Needed: the upright that holds the steering slide of a small robot vehicle, 10 a year. Heights are from the floor plate, x from the vehicle's centre line.
- A size 15 profile rail, 130 mm long, lies level along x on its front face. The rail's middle is 30 mm high, with M4 screws at x = -60, 0 and 60.
- The floor plate has clearance holes for M5 screws from below, at x = ±35.
- A steering pinion turns directly above; its underside is 50 mm high.
- At full steering torque, tooth forces pull the slide forward, off the upright, with 146 N at a height of 55 mm.
- The place is open to dirt and water from the front wheels.

A flat bar does this job: 6061-T6, 12 mm thick, sawn to 140 × 44 mm, then drilled and tapped. It needs no other shaping.

The height is a compromise between rail and pinion. The rail's upper edge is at 37.5 mm and the pinion starts at 50 mm, so 44 mm backs the whole rail and leaves 6 mm free. The length gives the rail 5 mm at each end.

The pull tips the wall on its foot: 146 N × 55 mm = 8 N·m. From the screws to the foot's edge is 6 mm, so the two M5 screws share about 1,340 N. Their threads in the bar are 16 mm deep, which suits aluminium. Bending in the bar itself is only 8,000 / (140 × 12² / 6) = 2.4 MPa; the foot and the threads set the thickness. The three M4 threads run right through.

The part in FreeCAD (millimetres):

```python
"""Steering wall."""

import FreeCAD as App
import Part
from FreeCAD import Vector

PLATE = 5
FLOOR_Z = 64
FLOOR_TOP = FLOOR_Z + PLATE


def both(*points):
    """The points and their mirror images across the centre line."""
    return [(side * x, *rest) for x, *rest in points for side in (1, -1)]


SLIDER_Y = -252
RAIL_PITCH = 60
BLOCK_H = 28
STEER_RAIL_Z = 99
STEER_WALL = (140, 12, 44)
STEER_WALL_Y = SLIDER_Y + BLOCK_H + STEER_WALL[1] / 2
STEER_WALL_SCREWS = both((35, STEER_WALL_Y))
UP = Vector(0, 0, 1)
BACK = Vector(0, 1, 0)


def block(x, y, z):
    """A box between two values on each axis."""
    return Part.makeBox(abs(x[1] - x[0]), abs(y[1] - y[0]), abs(z[1] - z[0]), Vector(min(x), min(y), min(z)))


def about(size):
    return (-size / 2, size / 2)


def tapped(thread, mouths, depth, way):
    return [Part.makeCylinder(thread / 2, depth, Vector(*p), way) for p in mouths]


END_TAP = 16

length, thick, high = STEER_WALL
wall = block(about(length), about(thick), (0, high))
wall = wall.cut(tapped(4, [(k * RAIL_PITCH, -thick / 2, STEER_RAIL_Z - FLOOR_TOP) for k in (-1, 0, 1)], thick, BACK))
wall = wall.cut(tapped(5, [(x, 0, 0) for x, _ in STEER_WALL_SCREWS], END_TAP, UP))

result = wall
Part.show(result)
```
